Design the screw that draws two vise jaws together equally; 800 a year are needed, for use in coolant with greased threads. Distances count from the middle, where a split housing 15 mm long has a 17 mm bore, a central race 23.5 mm across and 5 mm wide, and a grease groove 18.5 mm across and 7 mm wide. The jaws' M20 x 1.5 nuts, left-hand on the driven side and right-hand on the other, work from 8 to 173.5 mm out and must slide off over both ends; a 15 mm socket applies 100 Nm and a 5 mm hexagon key runs the jaws in, the pull between the jaws reaches 37 kN, the cut pushes endwise with 5 kN, nominal end play must stay within 0.015 mm, and each end may reach 200 mm.

Tension between the nuts sets the section. The neck is 16.7 mm, which clears the 17 mm bore and has 219 mm²: 37 kN gives 169 MPa, and half the 100 Nm adds 55 MPa of shear, before the notch at the collar. I turn the spindle from quenched and tempered 42CrMo4, so no later hardening can distort the threads.

A collar 23 mm across and 4.98 mm wide runs in the race. Drawn play is 0.02 mm, and a thin titanium nitride coat takes about 0.006 of it. The ring in contact is 147 mm², so the 5 kN push gives 34 MPa. R0.8 roots ease the notch and fit inside the grease groove.

The driven end has a hexagon 14.9 mm across flats and 13 mm long, its corners turned to 17 mm. The other end is turned to 17.6 mm. Both pass through the nuts. The full thread stops 169.5 mm out on each side, so both jaws can catch together. The 5.1 mm key socket is 6 mm deep, with a drilled space behind it for chips.

The model, in build123d:

```python
"""Spindle. Along z, the hexagon at +z."""

import math
from build123d import *

BASE_L = 360
SPINDLE_L = 364
THREAD_D = 20
THREAD_FROM, THREAD_TO, CORE_D = 11, 171, 17.6
CREST_TO = 169.5  # the same at both ends, so that both jaws catch together
HEX_AF, HEX_D, END_D = 14.9, 17, 14.6  # for a 15 socket
PLAIN_END = BASE_L / 2
HEX_END = SPINDLE_L - PLAIN_END
KEY_AF, KEY_DEPTH, KEY_PILOT, KEY_DRILL = 5.1, 6, 5.2, 9  # for an ISO 2936 key of 5
CENTRE_D = 6.5  # 60 degree centre holes
CENTRE_DEPTH = CENTRE_D / 2 / math.tan(math.radians(30))
BORE_D, NECK_PLAY, NECK_R = 17, 0.3, 0.8  # the nuts centre the spindle, the neck runs clear
THRUST_D, END_PLAY = 23, 0.02  # a collar inside the centre piece holds it endwise; the coat takes 0.006 of the play
RACE_W = 5
THRUST_W, NECK_D = RACE_W - END_PLAY, BORE_D - NECK_PLAY


def hexagon(across_flats):
    """Its corners, with a flat toward +x."""
    r = across_flats / math.sqrt(3)
    return [(r * math.cos(math.radians(a)), r * math.sin(math.radians(a))) for a in range(30, 390, 60)]


def spindle_outline(end, d):
    """Half the spindle, from an end of diameter d to the neck, as (radius, distance from the middle)."""
    neck, crest = NECK_D / 2, THREAD_D / 2
    return [(END_D / 2, end), (d / 2, end - (d - END_D) / 2), (d / 2, CREST_TO + crest - d / 2), (crest, CREST_TO),
            (crest, THREAD_FROM + crest - neck), (neck, THREAD_FROM)]


with BuildPart() as spindle:
    for end, d, turn in ((HEX_END, HEX_D, 0), (PLAIN_END, CORE_D, 180)):
        with BuildSketch(Plane.XZ.rotated((turn, 0, 0))) as half:
            Polygon((0, end - CENTRE_DEPTH), (CENTRE_D / 2, end), *spindle_outline(end, d),
                    (NECK_D / 2, THRUST_W / 2), (THRUST_D / 2, THRUST_W / 2), (THRUST_D / 2, 0), (0, 0), align=None)
            fillet(half.vertices().sort_by_distance((NECK_D / 2, THRUST_W / 2))[0], NECK_R)
        revolve()
    with BuildSketch(Plane.XY.offset(HEX_END)):
        Circle(THREAD_D)
        Polygon(*hexagon(HEX_AF), align=None, mode=Mode.SUBTRACT)
    extrude(amount=THREAD_TO - HEX_END, mode=Mode.SUBTRACT)
    with Locations((0, 0, HEX_END)):
        Hole(KEY_PILOT / 2, KEY_DRILL)
    with BuildSketch(Plane.XY.offset(HEX_END)):
        RegularPolygon(KEY_AF / 2, 6, major_radius=False)
    extrude(amount=-KEY_DEPTH, mode=Mode.SUBTRACT)

result = spindle.part
```
